One of two upright plates that carry a robot's elbow shaft, this one also holds the servo. Positions are (mm behind the shaft, mm above the table). The shaft is at (0, 62), in a 10 × 22 × 6 bearing level with the plate's inner face, which sees 1.0 kN. The plate stands on a 4 mm steel foot, with screws from below at −4 and 34. The servo lies across it: a 65 × 30 case centred at (20.5, 30), with its ears on the inner face and four M4 screws on 75 × 17.8. Spacers to the other plate end at (−25, 48.9), (43.9, 51.8) and (56.1, 56.2); a stop plate outside needs (24, 51) and (24, 10.5), all M4. The cover leaves −31.5 to 79.5 lengthwise and 93.5 in height. This plate's inner face is 11 mm from the fork's middle plane; outside it, a lever turns 20 mm from that plane. Make 12 a year.

The outline and servo window are laser-cut from 8 mm 6061-T6. Only the bearing seat needs the mill: 21.98 mm across, 6 mm deep and open to the inside, so the bearing is pressed in against a 2 mm lip. The plate's 8 mm are seat plus lip, 1 mm short of the lever.

The window is 66 × 31 mm, 0.5 mm clear of the case all round. Its top edge leaves a 5.5 mm bridge under the bearing; this is why the bearing can't be larger at this shaft height. Below the window, 10.5 mm of material takes the two M4 threads from the foot.

Servo, spacers and stop plate use nine M4 holes tapped straight through, so no nuts are needed where the cover leaves little room. A boss of 16 mm radius surrounds the bearing, and the top edge slopes down to the rear spacer.

The model, in CadQuery:

```python
"""Drive cheek."""

import math
import cadquery as cq

ELBOW_Z = 62
ROLLERS_AT, ROLLERS_SLOPE, ROLLERS_GAP = (50, 54), 20, 1  # the two rear spacers: the point midway between them, the slope of their line in degrees, and the gap between their rubber sleeves
FOOT_T = 4
CHEEK_X, CHEEK_T, CHEEK_Y, CHEEK_BOSS, CHEEK_SCREWS = 11, 8, (-28, 68), 16, (-4, 34)
BEARING, BEARING_SEAT = (10, 22, 6), 21.98  # 6900, in an N7 seat
BEARING_LIP = 19
SEAT_CHAMFER = 0.3
FRONT_BUFFER, BUFFER, SPACER_D = (-25, 48.9), (7.8, 12, 12), 8
ELBOW_SERVO_AT = (36.5, 30)
STOP_SCREWS = ((24, 51), (24, 10.5))
ELBOW_SERVO = dict(length=65, width=30, pitch=75, rows=(-8.9, 8.9), axis=16.5)


def polar(radius, degrees):
    return cq.Vector(radius * math.cos(math.radians(degrees)), radius * math.sin(math.radians(degrees)))


def belt(plane, circles):
    """The outline of a band laid anticlockwise round circles (x, y, r), from a corner; r = 0 is a corner."""
    runs = []
    for (x1, y1, r1), (x2, y2, r2) in zip(circles, [*circles[1:], circles[0]]):
        way = cq.Vector(x2 - x1, y2 - y1)
        lean, way = (r1 - r2) / way.Length, way.normalized()
        out = way * lean + cq.Vector(way.y, -way.x) * math.sqrt(1 - lean * lean)
        runs.append((cq.Vector(x1, y1) + out * r1, cq.Vector(x2, y2) + out * r2))
    outline = plane.moveTo(runs[0][0].x, runs[0][0].y)
    for (_, b), (c, _) in zip(runs, [*runs[1:], runs[0]]):
        outline = outline.lineTo(b.x, b.y)
        if (c - b).Length > 1e-6:
            outline = outline.tangentArcPoint((c.x, c.y), relative=False)
    return outline.close()


CHEEK_OUT = CHEEK_X + CHEEK_T
ROLLERS = [(cq.Vector(*ROLLERS_AT) + polar(end * (BUFFER[1] + ROLLERS_GAP) / 2, ROLLERS_SLOPE)).toTuple()[:2] for end in (-1, 1)]
BUFFERS = [FRONT_BUFFER, *ROLLERS]


def case_middle(servo):
    return servo["axis"] - servo["length"] / 2


def ear_holes(servo, at=(0, 0)):
    return [(at[0] + case_middle(servo) + end * servo["pitch"] / 2, at[1] + row) for end in (-1, 1) for row in servo["rows"]]


(front, back), r = CHEEK_Y, SPACER_D / 2 + 2
holes = [*ear_holes(ELBOW_SERVO, ELBOW_SERVO_AT), *BUFFERS, *STOP_SCREWS]
middle = CHEEK_X + CHEEK_T / 2

# The servo lies in the drive cheek's window
window = (
    cq.Workplane("XY", origin=(ELBOW_SERVO_AT[0] + case_middle(ELBOW_SERVO), ELBOW_SERVO_AT[1], CHEEK_X))
    .rect(ELBOW_SERVO["length"] + 1, ELBOW_SERVO["width"] + 1)
    .extrude(CHEEK_T)
    .edges("|Z")
    .fillet(1)
)

cheek = belt(
    cq.Workplane("XY", origin=(0, 0, CHEEK_X)),
    [(front, FOOT_T, 0), (back, FOOT_T, 0), (back - r, ROLLERS[1][1], r), (0, ELBOW_Z, CHEEK_BOSS), (*FRONT_BUFFER, r)],
).extrude(CHEEK_T)

result = (
    cheek.cut(window)
    # bearing seat, from the inner face
    .copyWorkplane(cq.Workplane(cq.Plane((0, ELBOW_Z, CHEEK_X), (1, 0, 0), (0, 0, -1))))
    .cboreHole(BEARING_LIP, BEARING_SEAT, BEARING[2])
    .faces("<Z")
    .edges()
    .filter(lambda e: e.geomType() == "CIRCLE" and abs(e.radius() - BEARING_SEAT / 2) < 0.01)
    .chamfer(SEAT_CHAMFER)
    # servo ears, buffers and stop screws
    .copyWorkplane(cq.Workplane("XY", origin=(0, 0, CHEEK_OUT)))
    .pushPoints(holes)
    .hole(4)
    # foot screws, up into the window
    .copyWorkplane(cq.Workplane("XZ", origin=(0, FOOT_T, middle)))
    .pushPoints([(y, 0) for y in CHEEK_SCREWS])
    .hole(4, ELBOW_SERVO_AT[1] - FOOT_T)
)
```
